- This cross member closes the front of a welded robot chassis. Datum: the chassis centre line.
- At each end it meets a 30 mm square upright socket centred 207 mm out, so the sockets' inner faces are 384 mm apart.
- Two 30 mm square rails butt against its rear face, centred 110 mm either side of the datum.
- It lies on a flat 3 mm floor plate and is welded to all of these.
- Each socket brings down 90 N from loaded shelves.
- Indoors, wet-mopped.
- One per robot, 300 a year.

The rail has to fill the gap between the sockets and give the two long rails a flat face to weld to. Square tube of 30 x 30 x 2 in S235 does both: it is as high as the long rails, so those joints are flush, and it only needs sawing to 384 mm and one small hole.

The load is small. Taken without the floor plate's help, 90 N acting 97 mm outside a long rail gives 8.7 N m, or about 5 MPa in this section.

Once both ends are welded to the sockets the tube is closed. A 4 mm hole in the middle of its upper wall lets the hot gas out, which would otherwise blow through the last weld.

The part in CadQuery (millimetres):

```python
"""Front rail. z = 0 is its left end, 192 mm from the chassis centre line; z runs to the robot's right, and +x is up."""

import cadquery as cq

VENT_D = 4
POST_Y = 207
RAIL = 30
RAIL_WALL = 2

size = RAIL
wall = RAIL_WALL
length = 2 * POST_Y - RAIL

bore = (
    cq.Workplane("XY")
    .rect(size - 2 * wall, size - 2 * wall)
    .extrude(length)
    .edges("|Z")
    .fillet(wall)
)
vent = (
    cq.Workplane("YZ")
    .center(0, POST_Y - RAIL / 2)
    .circle(VENT_D / 2)
    .extrude(size)
)

tube = (
    cq.Workplane("XY")
    .rect(size, size)
    .extrude(length)
    .edges("|Z")
    .fillet(2 * wall)
    .cut(bore)
    .cut(vent)
)

result = tube
```
